Each driven wheel of a skid-steered robot runs on an axle held by this housing, and 400 are needed a year. Measure from the outer face of the frame's 3 mm wall, outward along the axle. The wall has an 82 mm hole and four M6 nuts on a 102 mm circle. A gearmotor with a 50 mm pilot, 3 mm high, and four M5 screws on a 70 mm circle comes from inside, flush with the wall's inner face. Two bearings, 47 mm outside and 14 mm wide, stand side by side from 33 to 61 mm, and a 35 x 7 mm lip seal lies outside them. The wheel's hub begins at 72 mm, and its rim leaves a space 160 mm across. In a turn on the spot the tyre takes 260 N upward and 210 N sideways at the floor, 130 mm below the axis and 64 mm out. Floors are dusty.

Gearmotor, bearings and frame must share one axis, so the housing is turned from 6061 bar, with spigot, flange and all bores cut in one chucking. An 81.8 mm spigot centres it in the wall. The 118 x 8 mm flange takes the M6 screws, and the gearmotor's M5 threads run through flange and spigot, 11 mm deep.

The bearing bore is 0.01 mm under 47 mm. The bearings go in from the gearmotor's side against a shoulder at 61 mm, and a circlip groove at 33 mm keeps them there. The seal sits in the last 7 mm, and the barrel ends at 70 mm, 2 mm short of the hub.

The barrel is 56 mm across. It is weakest at the groove, where 210 N × 130 mm + 260 N × 32 mm = 36 N m on a section modulus of 6,700 mm³ gives 5 MPa. The finish is powder coat, on the outside of flange and barrel only. About 0.08 mm thick, it would take 0.16 mm off the bearing bore and nearly all of the spigot's 0.2 mm of play, so all bores, the groove, the spigot, the flange's face against the wall and the threads are masked.

The model, in OpenSCAD:

```openscad
// Bearing housing.

$fn = 192;
eps = 0.01;

CLEARANCE_M6 = 6.6;
TAPPED_M5 = 5;
BEARING_6204 = [20, 47, 14];
PILOT_FIT = 0.2;  // comes off a spigot in a cut hole
SEAT_GRIP = 0.01;  // goes on a bearing's shaft (k6) and comes off its housing (M7)
EDGE = 0.5;  // lead-in chamfers
PLATE = 3;
WHEEL_BEARINGS = [33, 47, 61];  // faces of the two 6204
HOUSING_CLIP = [49.5, 1.75, 1.85];
AXLE_SEAL = [35, 7];  // DIN 3760
HOUSING_D = 56;
HOUSING_TO = 70;
HOUSING_RELIEF_D = 41;
HOUSING_FLANGE_D = 118;
HOUSING_FLANGE_T = 8;
HOUSING_SPIGOT_D = 82;
HOUSING_PCD = 102;
GEARMOTOR_PCD = 70;
GEARMOTOR_PILOT = [50, 3];

module on_circle(diameter, count, start = 45) {
    for (k = [0 : count - 1])
        rotate([0, 0, start + 360 * k / count])
            translate([diameter / 2, 0, 0])
                children();
}

// Whether the corner of step k towards step j is free
function free(steps, k, j, way) =
    j < 0 || j >= len(steps) || way * (steps[k][0] - steps[j][0]) > 2.5 * EDGE;

// A turned contour as [diameter, z], from steps of [diameter, end]; free corners are chamfered.
function lands(start, steps, bore = false) =
    let (way = bore ? -1 : 1)
    [for (k = [0 : len(steps) - 1])
        let (
            d = steps[k][0],
            from = k == 0 ? start : steps[k - 1][1],
            end = steps[k][1],
            first = free(steps, k, k - 1, way),
            last = free(steps, k, k + 1, way)
        )
        each concat(
            first ? [[d - 2 * way * EDGE, from], [d, from + EDGE]] : [[d, from]],
            last ? [[d, end - EDGE], [d - 2 * way * EDGE, end]] : [[d, end]]
        )
    ];

// Half section between two contours, revolved about z.
module turned(outside, inside) {
    contour = concat(outside, [for (i = [len(inside) - 1 : -1 : 0]) inside[i]]);
    rotate_extrude()
        polygon([for (p = contour) [p[0] / 2, p[1]]]);
}

HOUSING_OUTSIDE = lands(-PLATE, [
    [HOUSING_SPIGOT_D - PILOT_FIT, 0],
    [HOUSING_FLANGE_D, HOUSING_FLANGE_T],
    [HOUSING_D, HOUSING_TO]
]);
HOUSING_INSIDE = lands(-PLATE, [
    [GEARMOTOR_PILOT[0], 1],
    [BEARING_6204[1] - SEAT_GRIP, WHEEL_BEARINGS[2]],
    [HOUSING_RELIEF_D, HOUSING_TO - AXLE_SEAL[1]],
    [AXLE_SEAL[0], HOUSING_TO]
], bore = true);

groove_d = HOUSING_CLIP[0];
groove_w = HOUSING_CLIP[2];

difference() {
    turned(HOUSING_OUTSIDE, HOUSING_INSIDE);

    // Clip groove
    translate([0, 0, WHEEL_BEARINGS[0] - groove_w])
        cylinder(d = groove_d, h = groove_w);

    // Clearance holes in the flange
    on_circle(HOUSING_PCD, 4)
        translate([0, 0, -eps])
            cylinder(d = CLEARANCE_M6, h = HOUSING_FLANGE_T + 2 * eps);

    // Tapped holes for the gearmotor
    on_circle(GEARMOTOR_PCD, 4)
        translate([0, 0, -PLATE - eps])
            cylinder(d = TAPPED_M5, h = HOUSING_FLANGE_T + PLATE + 2 * eps);
}
```
